In the base of a palletizing robot, a loop of cables in a greased braid lies on a flat steel cover and drags across it whenever the robot turns, up to 180° each way. The painted cover would wear the braid, and wear itself. A lining is needed on it.

- The cover is 570 x 360 mm, lies level, and is painted. Its centre is the datum.
- A rubber seal covers the outer 20 mm of its upper face, which leaves an opening of 530 x 320 mm with corners of 8 mm radius. The seal must not be lifted.
- The cables may touch any part of the opening.
- The lining must stay put under the dragging loop, stand grease, and add no screws through the sealed cover.
- 200 a year.

The braid needs a smooth, grease-proof surface that cannot shift. PET sheet gives that. I buy it with an adhesive back, so the cover keeps its seal and no screw head stands up under the cables.

A thickness of 1 mm is enough, because the steel cover carries the weight and the sheet only has to wear.

The outline is 526 x 316 mm, which leaves 2 mm to the seal on every side. A fitter can lay it by eye without its edge getting under the rubber. The corners have the opening's own radius of 8 mm, so the gap stays nearly even there and no sharp tip can start to peel.

The sheet is a plain outline without holes. A laser cuts it directly from sheet, and 200 a year do not justify a cutting die.

CAD program (build123d, mm):

```python
"""Glide sheet."""

import math
from collections import namedtuple
from build123d import *

BOTTOM_L = 570
BOTTOM_W = 360
BOTTOM_RIM = 20
GLIDE_T = 1
Hub = namedtuple("Hub", "x y r")


def polar(r, angle, about=(0, 0)):
    return about[0] + r * math.cos(math.radians(angle)), about[1] + r * math.sin(math.radians(angle))


def outline(*nodes):
    """A face drawn anticlockwise round hubs, Hub(x, y, r), and through corners, (x, y, blend radius)."""
    legs = []
    for a, b in zip(nodes, nodes[1:] + nodes[:1]):
        ra, rb = (n.r if isinstance(n, Hub) else 0 for n in (a, b))
        outward = math.degrees(math.atan2(b[1] - a[1], b[0] - a[0]) - math.acos((ra - rb) / math.dist(a[:2], b[:2])))
        legs.append([Vector(polar(ra, outward, a)), Vector(polar(rb, outward, b)), Vector(polar(1, outward + 90))])
    for k, node in enumerate(nodes):
        if not isinstance(node, Hub):
            back = node[2] * math.tan(math.radians(legs[k - 1][2].get_angle(legs[k][2])) / 2)
            legs[k - 1][1] -= legs[k - 1][2] * back
            legs[k][0] += legs[k][2] * back
    with BuildSketch() as sketch:
        with BuildLine():
            for k, node in enumerate(nodes):
                if node[2]:
                    TangentArc(legs[k - 1][1], legs[k][0], tangent=legs[k - 1][2])
                Line(legs[k][0], legs[k][1])
        make_face()
    return sketch.face()


def oblong(x0, x1, y0, y1, r):
    return outline((x0, y0, r), (x1, y0, r), (x1, y1, r), (x0, y1, r))


def bottom_face(inset, r):
    return oblong(inset - BOTTOM_L / 2, BOTTOM_L / 2 - inset, inset - BOTTOM_W / 2, BOTTOM_W / 2 - inset, r)


def glide_sheet_face():
    return bottom_face(BOTTOM_RIM + 2, 8)


face = glide_sheet_face()
thickness = GLIDE_T

with BuildPart() as plate:
    extrude(face, thickness)

result = plate.part
```
